- Holds the fixed ring of a strain wave gear in an exoskeleton's hip or knee, and ties the motor to the leg link.
- Datum: the link's outer face, on the joint axis; heights run outward.
- Link: eight M3 threads on a 72 mm circle, for class 12.9 screws that also hold the motor's carrier.
- A crossed roller bearing, 66 mm outside, stands 2 mm proud of the link; its outer ring must be clamped.
- Output hub: 55 mm across, turning, up to height 8. It runs in a 55 × 63 × 5 mm lip seal. Above it turns a 43 mm gear cup.
- Gear ring: 60 mm outside, 6.5 mm thick, seated at height 15, with twelve M3 × 12 screws on a 54 mm circle.
- Motor carrier: a 60 mm spigot and a flange at height 28.5, to be sealed by a 1 mm cord.
- A cover leaves 79 mm of diameter.
- Torque: 84 N m. Grease inside.
- Low mass matters. 240 a year.

Everything here shares one axis, so the housing is a turned ring of 7075, bored for bearing, seal, gear and motor. It is 78 mm across and 28.5 mm high.

The bearing's recess is 1.97 mm deep, 0.03 mm less than the ring stands proud, so the screws clamp the ring before the faces close. Above it come a 63 mm bore for the seal and a web from height 8.5 to 15. The web clears the hub by 0.5 mm and takes the gear ring's twelve threads. Its 46 mm hole clears the turning cup.

The 60 mm bore centres both gear ring and motor spigot. A step at its mouth, 0.8 mm deep and 1.3 mm high, holds the sealing cord.

Eight clearance holes pass the long screws. At 3.5 kN each and a friction of 0.15 they hold 8 × 3,500 × 0.15 × 0.036 = 151 N m, against 84. Between them, eight scallops save weight and still leave 4.5 mm of wall to the gear's bore.

CAD program (FreeCAD, mm):

```python
"""Gear housing."""

import math
import FreeCAD as App
import Part
from FreeCAD import Vector

BEARING_OD = 66
BEARING_WIDTH = 8
BEARING_Z = -6
NIP = 0.03
SEAL_OD = 63
SEAL_TOP = 8.5
HOUSING_R, HOUSING_HEIGHT, HOUSING_PCD, SPLINE_Z = 39, 28.5, 72, 15
O_RING_GROOVE = (0.8, 1.3)  # depth and width, for a cord of 1
REDUCER_OD, REDUCER_PCD, REDUCER_SCREWS = 60, 54, 12
CLEARANCE = {2.5: 2.9, 3: 3.4, 4: 4.5, 5: 5.5, 6: 6.6, 8: 9}


def polar(r, angle):
    return r * math.cos(math.radians(angle)), r * math.sin(math.radians(angle))


def bolt_circle(pcd, count, first=0):
    return [polar(pcd / 2, first + 360 * k / count) for k in range(count)]


def broken(profile):
    """Corner points of a lathe profile; a third number chamfers that corner."""
    points = []
    for before, here, after in zip(profile[-1:] + profile[:-1], profile, profile[1:] + profile[:1]):
        corner = Vector(here[0], 0, here[1])
        if len(here) == 2:
            points.append(corner)
            continue
        for other in (before, after):
            direction = Vector(other[0], 0, other[1]) - corner
            direction.normalize()
            points.append(corner + direction * here[2])
    return points


def lathe(profile):
    """The solid turned about Z, from (radius, z) corners."""
    points = broken(profile)
    face = Part.Face(Part.makePolygon(points + points[:1]))
    return face.revolve(Vector(0, 0, 0), Vector(0, 0, 1), 360)


def drilled(z, points, d, depth):
    """Plain holes with a flat floor, down from z."""
    return [Part.makeCylinder(d / 2, depth, Vector(x, y, z - depth)) for x, y in points]


HOUSING_SCREWS = bolt_circle(HOUSING_PCD, 8, 22.5)
SPLINE_SCREWS = bolt_circle(REDUCER_PCD, REDUCER_SCREWS)

bore, gland, ledge = REDUCER_OD / 2, REDUCER_OD / 2 + O_RING_GROOVE[0], HOUSING_HEIGHT - O_RING_GROOVE[1]
housing = lathe([(BEARING_OD / 2, 0, 0.4), (HOUSING_R, 0, 0.4), (HOUSING_R, HOUSING_HEIGHT, 0.4), (gland, HOUSING_HEIGHT, 0.3), (gland, ledge),
                 (bore, ledge, 0.3), (bore, SPLINE_Z), (23, SPLINE_Z), (23, SEAL_TOP), (SEAL_OD / 2, SEAL_TOP),
                 (SEAL_OD / 2, BEARING_Z + BEARING_WIDTH - NIP, 0.3), (BEARING_OD / 2, BEARING_Z + BEARING_WIDTH - NIP)])
housing = housing.cut(drilled(HOUSING_HEIGHT, HOUSING_SCREWS, CLEARANCE[3], HOUSING_HEIGHT))
housing = housing.cut(drilled(HOUSING_HEIGHT, bolt_circle(91, 8), 22, HOUSING_HEIGHT - 7))  # scallops save weight
housing = housing.cut(drilled(SPLINE_Z, SPLINE_SCREWS, 3, SPLINE_Z - SEAL_TOP))

result = housing
Part.show(result)
```
